- Fixed foot of a six-axis robot arm. It carries everything above through a bought reducer and houses a loop of cables. Heights are from the floor, distances from the vertical turning axis.
- Floor: four M16 on a 260 mm square centred 25 mm forward, and two 12 mm dowels 95 mm forward, 130 mm to each side.
- Reducer: its fixed 150 mm face sits at 145 mm, with nine M10 threads on a 120 mm circle facing down, a 6 mm dowel hole midway between two of them, and grease ways on an 88 mm circle. Its turning case is 222 mm across.
- The turret's underside turns at 205 mm.
- A 45 mm cable tube passes down the axis. Its flange is screwed on from below, with four M5 on a 61 mm circle.
- A connector panel, 166 × 116 mm, stands 155 mm to the rear, centred at 75 mm.
- A 20 mm stop pin hangs from the turret at 145 mm radius, its tip at 160 mm. With the arm at zero it stands 22° to the right of straight ahead. It must be stopped just past ±170°, with up to 43 kN in a crash.
- Tilting load 1,600 N m, turning load 1,225 N m.
- 400 a year.

The reducer's threads face down, so its screws go in from below. I leave the base open underneath, which also lets a single sand core form the inside.

The screws bear on a 20 mm deck, with a 4 mm recess that centres the reducer. Round it a well of 114 mm radius, which widens upward, clears the case by more than 4 mm. The drum ends at 202 mm, 3 mm under the turret. A box of 300 × 192 mm runs through the drum, gives the panel a flat rear and gives the cables room to loop. The walls round the cables are 12 mm.

The stop is a lug 28.5 mm wide, rising to 176 mm so that it overlaps the pin by 16. Half the lug and half the pin make 24 mm, or 9.5° at that radius, so they meet just past 170°. I estimate 280 MPa at the lug's root in a crash. Grey iron of 250 MPa would break there; ductile iron EN-GJS-500-7 yields at 320.

The 300 mm square foot is 16 mm thick. Tilting puts only about 1,600 / (2 × 0.28) = 2.9 kN on an anchor.

The model, in build123d:

```python
"""Base."""

import math
from collections import namedtuple
from functools import cache
from build123d import *

DRAFT, STOCK = 1.2, 2.5  # draft and machining stock of the sand castings
LEAD_IN = 0.5  # chamfer of bores and spigots
Lead = namedtuple("Lead", "length angle")  # the cone at a bore's mouth; its angle is from the axis
PLAIN_LEAD = Lead(LEAD_IN, 45)
RING_LEAD = Lead(2.5, 20)
Thread = namedtuple("Thread", "pitch drill clear head key")
METRIC = {3: Thread(0.5, 2.5, 3.4, 5.5, 2.5), 4: Thread(0.7, 3.3, 4.5, 7, 3), 5: Thread(0.8, 4.2, 5.5, 8.5, 4), 6: Thread(1, 5, 6.6, 10, 5),
          8: Thread(1.25, 6.8, 9, 13, 6), 10: Thread(1.5, 8.5, 11, 16, 8), 12: Thread(1.75, 10.2, 13.5, 18, 10), 16: Thread(2, 14, 18, 24, 14)}
Ring = namedtuple("Ring", "pcd n m start")  # a bolt circle
DOWEL_D = 6
PLUG_D, PLUG_PITCH, PLUG_L = 10, 1, 8  # grease plug, DIN 906: it shuts the outlet of the reducer's old grease
GREASE_WAY = PLUG_D - PLUG_PITCH
MARK_W, MARK_L, MARK_RUN = 6, 8, 13  # zero marks: a groove on each side of a joint; a 6 mm gauge drops into both at zero only
J1_MARK_R = 125
J1_MARK_ANGLE = 262
ZERO_FLAT_R = 125.5
ZERO_FLAT = (48, 20)
CORD, CORD_GROOVE, CORD_DEPTH = 2, 2.8, 1.55  # O-rings and their grooves
Cycloid = namedtuple("Cycloid", "od pilot length face seat case carrier bolts bore o_ring ways")  # face, seat: the two sides of the case's flange; ways: where grease passes, between the cranks
J1_UNIT = Cycloid(222, 182, 68, 38, 60, Ring(205, 12, 8, 15), 150, Ring(120, 9, 10, 0), 66, 100, Ring(88, 3, 0, 100))  # hollow, size 50
CARRIER_SEAT = 4
FOOT, FOOT_T, FOOT_R, FOOT_X = 300, 16, 25, -25
ANCHOR_PITCH, ANCHOR_M, ANCHOR_SPOT, SPOT_DEPTH = 260, 16, 34, 2
DRAINS, TOOLING_D = Ring(200, 6, 8, 30), 8  # these holes also hold a casting on its fixture
FOOT_DOWEL_X, FOOT_DOWEL_D = -95, 12
DRUM_R, DRUM_H = 131, 202
BOX_FRONT, BOX_REAR, BOX_W, BOX_H, BOX_R = -148, 152, 192, 152, 16
BASE_WALL, ROOF_Z, WELL_Z, WELL_R = 12, 128, 140, 114
J1_Z, DECK_Z, DECK_D = 145, 125, 166  # the carrier's seat, and the face under it that the bolts bear on
PANEL_X = 155
PANEL_Z = 75
PANEL_W = 166
PANEL_H = 116
WINDOW_W, WINDOW_H = 134, 100
BASE_EARTH_AT = (69, 26)  # under the deck
J1_STOP_ANGLE = 158
J1_LUG_W, J1_LUG_R, J1_LUG_Z = 28.5, 152, 176  # the stop's lug, opposite the turret's pin at zero; it stands on the box and leans on the drum
J1_OUTLET_Z, J1_WAY_D, OUTLET_RIB = 136, 8, 20  # J1's old grease leaves through a rib in the well
TUBE_D = 45
TUBE_BOLTS = Ring(61, 4, 5, 45)
UP = (Align.CENTER, Align.CENTER, Align.MIN)
X, Y, Z = Vector(1, 0, 0), Vector(0, 1, 0), Vector(0, 0, 1)
OVER = Rot(180, 0, 0)
Tapped = namedtuple("Tapped", "places m depth through", defaults=[False])  # each place looks out of the metal


def facing(origin, normal, across=None):
    """A place whose z looks along normal."""
    return Plane(origin, across or (Y if abs(normal.X) > 0.9 else X), normal).location


def spots(ring, on=Location(), turn=0):
    """The places of a bolt circle."""
    return [on * Rot(0, 0, ring.start + turn + k * 360 / ring.n) * Pos(ring.pcd / 2, 0, 0) for k in range(ring.n)]


def dowel_spot(ring, on=Location()):
    """Midway between a bolt circle's first two screws."""
    return spots(ring, on, 180 / ring.n)[0]


def half_section(points):
    """A sketch for revolving about z, from (radius, z) points."""
    with BuildSketch(Plane.XZ) as half:
        with BuildLine():
            Polyline(*points, close=True)
        make_face()
    return half.sketch


@cache
def cutter(*points):
    with BuildPart() as tool:
        revolve(half_section(points), Axis.Z)
    return tool.part


def cut(places, tool):
    with Locations(*places):
        add(tool, mode=Mode.SUBTRACT)


def drill(places, d, depth, above=0):
    """Plain holes, and flat-bottomed recesses."""
    cut(places, cutter((0, above), (d / 2, above), (d / 2, -depth), (0, -depth)))


def bore(place, d, depth, lead=PLAIN_LEAD):
    """A seat with a lead-in."""
    mouth = d / 2 + lead.length * math.tan(math.radians(lead.angle))
    cut([place], cutter((0, 0), (mouth, 0), (d / 2, -lead.length), (d / 2, -depth), (0, -depth)))


def drilled_depth(holes):
    return holes.depth + 3 * METRIC[holes.m].pitch


def tap(holes):
    """Tapped holes; blind ones are drilled three pitches deeper and end in the drill's point."""
    r, core, deep = holes.m / 2, METRIC[holes.m].drill / 2, drilled_depth(holes)
    if holes.through:
        drill(holes.places, holes.m, holes.depth)
    else:
        cut(holes.places, cutter((0, 0), (r, 0), (r, -holes.depth), (core, -holes.depth), (core, -deep), (0, -deep - 0.6 * core)))


def port(places, depth):
    """Grease ports: a fine thread, drilled on to meet the hole that brings the grease down."""
    r, core = PLUG_D / 2, GREASE_WAY / 2
    cut(places, cutter((0, 2), (r, 2), (r, -PLUG_L - 3), (core, -PLUG_L - 3), (core, -depth), (0, -depth - 0.6 * core)))


Mark = namedtuple("Mark", "place length", defaults=[MARK_L])  # the place's x points away from the joint's axis


def zero_mark(mark):
    with BuildSketch(Plane(mark.place * Pos(MARK_RUN / 2, 0))) as slot:
        SlotCenterToCenter(MARK_RUN, MARK_W)
    extrude(slot.sketch, amount=-mark.length, mode=Mode.SUBTRACT)


def skim(place, w=900, h=900):
    """Faces off what stands above a place."""
    with Locations(place):
        Box(w, h, 20, align=UP, mode=Mode.SUBTRACT)


def edges_at(part, z):
    return [e for e in part.edges() if abs(e.bounding_box().min.Z - z) < 0.01 and abs(e.bounding_box().max.Z - z) < 0.01]


def hollow_edges(part):
    """The edges in a casting's inside corners."""
    beside, found = {}, []
    for face in part.faces():
        for edge in face.edges():
            beside.setdefault(edge, []).append(face)
    for edge, faces in beside.items():
        if len(faces) == 2:
            a, b = (face.normal_at(edge @ 0.5) for face in faces)
            if a.dot(b) < 0.95 and part.is_inside(edge @ 0.5 + (a - b).normalized() * 0.2):
                found.append(edge)
    return found


Groove = namedtuple("Groove", "place d depth")  # of an O-ring of bore d that seals on a face


def carrier_groove(unit, at):
    return Groove(at, unit.o_ring, CORD_DEPTH)


def groove_radii(seal):
    return [seal.d / 2 + (CORD + way * CORD_GROOVE) / 2 for way in (-1, 1)]


def face_groove(seal):
    inner, outer = groove_radii(seal)
    cut([seal.place], cutter((inner, 0), (outer, 0), (outer, -seal.depth), (inner, -seal.depth)))


J1_AT = Pos(0, 0, J1_Z)
PANEL_AT = facing((PANEL_X, 0, PANEL_Z), X)
ANCHORS = [Pos(FOOT_X + i * ANCHOR_PITCH / 2, j * ANCHOR_PITCH / 2, FOOT_T - SPOT_DEPTH) for i in (-1, 1) for j in (-1, 1)]
FOOT_DOWELS = [Pos(FOOT_DOWEL_X, j * ANCHOR_PITCH / 2, 0) * OVER for j in (-1, 1)]
DRAIN_HOLES = spots(DRAINS, Pos(0, 0, WELL_Z))
DECK_AT = Pos(0, 0, DECK_Z) * OVER
J1_CARRIER_HOLES, J1_DOWEL = spots(J1_UNIT.bolts, DECK_AT), dowel_spot(J1_UNIT.bolts, J1_AT * OVER)
TUBE_TAPS = Tapped(spots(TUBE_BOLTS, DECK_AT), TUBE_BOLTS.m, 12)
PANEL_SCREWS = [Pos(i * (PANEL_W / 2 - 8), j * (PANEL_H / 2 - 14)) for i in (-1, 1) for j in (-1, 0, 1)]
PANEL_TAPS = Tapped([PANEL_AT * p for p in PANEL_SCREWS], 5, 9)
BASE_MARK = Mark(Rot(0, 0, J1_MARK_ANGLE) * Pos(J1_MARK_R, 0, DRUM_H))
ZERO_AT = Rot(0, 0, J1_MARK_ANGLE) * facing((ZERO_FLAT_R, 0, DRUM_H - ZERO_FLAT[1] / 2), X)
J1_WAY, J1_OUTLET_R = spots(J1_UNIT.ways, J1_AT)[0], DRUM_R - 3
J1_OUTLET, J1_OUTLET_L = Rot(0, 0, J1_UNIT.ways.start) * facing((J1_OUTLET_R, 0, J1_OUTLET_Z), X), J1_OUTLET_R - J1_UNIT.ways.pcd / 2 + 5
BASE_EARTH_TAP = Tapped([facing((*BASE_EARTH_AT, DECK_Z), -Z, Y)], 4, 6)


@cache
def base_skin():
    floor = Plane.XY.offset(-STOCK)
    with BuildPart() as skin:
        with BuildSketch(floor):
            with Locations(((BOX_FRONT + BOX_REAR) / 2, 0)):
                RectangleRounded(BOX_REAR - BOX_FRONT, BOX_W, BOX_R)
        extrude(amount=BOX_H + STOCK, taper=DRAFT)
        fillet(skin.edges().group_by(Axis.Z)[-1], 5)
        with BuildSketch(floor):
            Circle(DRUM_R)
        extrude(amount=DRUM_H + 2 * STOCK, taper=DRAFT)
        fillet(hollow_edges(skin.part), 4)
        with BuildSketch(floor):
            with Locations((FOOT_X, 0)):
                RectangleRounded(FOOT, FOOT, FOOT_R)
        extrude(amount=FOOT_T + STOCK, taper=DRAFT)
        fillet(hollow_edges(skin.part), 5)
        with BuildSketch(floor):  # pad of the connector plate
            with Locations((PANEL_X + STOCK + 2 - 12, 0)):
                RectangleRounded(24, PANEL_W + 6, 4)
        extrude(amount=PANEL_Z + PANEL_H / 2 + STOCK + 2, taper=DRAFT)
        fillet([e for e in hollow_edges(skin.part) if e.center().X > BOX_REAR - 5], 3)
        with BuildSketch(Plane(Rot(0, 0, J1_STOP_ANGLE + 180) * Pos(J1_LUG_R, 0, BOX_H - 8))):  # the stop's lug
            RectangleRounded(J1_LUG_R - WELL_R - 4, J1_LUG_W, 5, align=(Align.MAX, Align.CENTER))
        extrude(amount=J1_LUG_Z - BOX_H + 8, taper=DRAFT)
        fillet([e for e in hollow_edges(skin.part) if e.center().Z > BOX_H - 5], 3)
        top = DRUM_H + STOCK  # the well in which the J1 reducer stands
        deck = J1_Z + CARRIER_SEAT + STOCK
        revolve(half_section([(0, top), (WELL_R + 2.5, top), (WELL_R, WELL_Z), (DECK_D / 2 + 4, WELL_Z), (DECK_D / 2, deck), (0, deck)]), Axis.Z, mode=Mode.SUBTRACT)
        fillet(edges_at(skin.part, WELL_Z), 4)
        with BuildSketch(Plane(Rot(0, 0, J1_UNIT.ways.start) * Pos(DECK_D / 2 - 4, 0, J1_OUTLET_Z))):
            Rectangle(WELL_R - DECK_D / 2 + 8, OUTLET_RIB + 2, align=(Align.MIN, Align.CENTER))
        extrude(amount=OUTLET_RIB / 2, taper=10)
    return skin.part


@cache
def base_room():
    floor, height = Plane.XY.offset(-STOCK), ROOF_Z + STOCK
    with BuildPart() as room:
        with BuildSketch(floor):
            with Locations(((BOX_FRONT + BOX_REAR) / 2, 0)):
                RectangleRounded(BOX_REAR - BOX_FRONT - 2 * BASE_WALL, BOX_W - 2 * BASE_WALL, BOX_R)
        extrude(amount=height, taper=DRAFT)
        with BuildSketch(floor):
            Circle(DRUM_R - BASE_WALL)
        extrude(amount=height, taper=DRAFT)
        fillet(edges_at(room.part, ROOF_Z), 4)
        with Locations((0, 0, DECK_Z - STOCK)):
            Cone(DECK_D / 2, DECK_D / 2 + 6, 6, align=UP, mode=Mode.SUBTRACT)
        Cylinder(TUBE_D / 2 - STOCK, J1_Z + 10, align=UP)
        with BuildSketch(Plane(PANEL_AT).offset(-30)):
            RectangleRounded(WINDOW_W, WINDOW_H, 10)
        extrude(amount=40)
    return room.part


with BuildPart() as base:
    add(base_skin())
    add(base_room(), mode=Mode.SUBTRACT)
    for place in (OVER, Pos(0, 0, DRUM_H), PANEL_AT):
        skim(place)
    drill([DECK_AT], DECK_D + 14, 0, above=10)
    drill([Pos(0, 0, J1_Z + CARRIER_SEAT)], DECK_D + 14, 0, above=10)
    bore(Pos(0, 0, J1_Z + CARRIER_SEAT), J1_UNIT.carrier, CARRIER_SEAT)
    face_groove(carrier_groove(J1_UNIT, J1_AT))
    bore(DECK_AT, TUBE_D, J1_Z - DECK_Z, RING_LEAD)
    drill(J1_CARRIER_HOLES, METRIC[J1_UNIT.bolts.m].clear, J1_Z - DECK_Z)
    drill([J1_DOWEL], DOWEL_D, 0, above=J1_Z - DECK_Z)
    drill(ANCHORS, ANCHOR_SPOT, 0, above=5)
    drill(ANCHORS, METRIC[ANCHOR_M].clear, FOOT_T)
    drill(DRAIN_HOLES, TOOLING_D, WELL_Z - ROOF_Z + 2)
    drill(FOOT_DOWELS, FOOT_DOWEL_D, FOOT_T)
    drill([J1_WAY], J1_WAY_D, J1_Z - J1_OUTLET_Z)
    port([J1_OUTLET], J1_OUTLET_L)
    skim(ZERO_AT, *ZERO_FLAT)
    zero_mark(BASE_MARK)
    for holes in (TUBE_TAPS, PANEL_TAPS, BASE_EARTH_TAP):
        tap(holes)

result = base.part
```
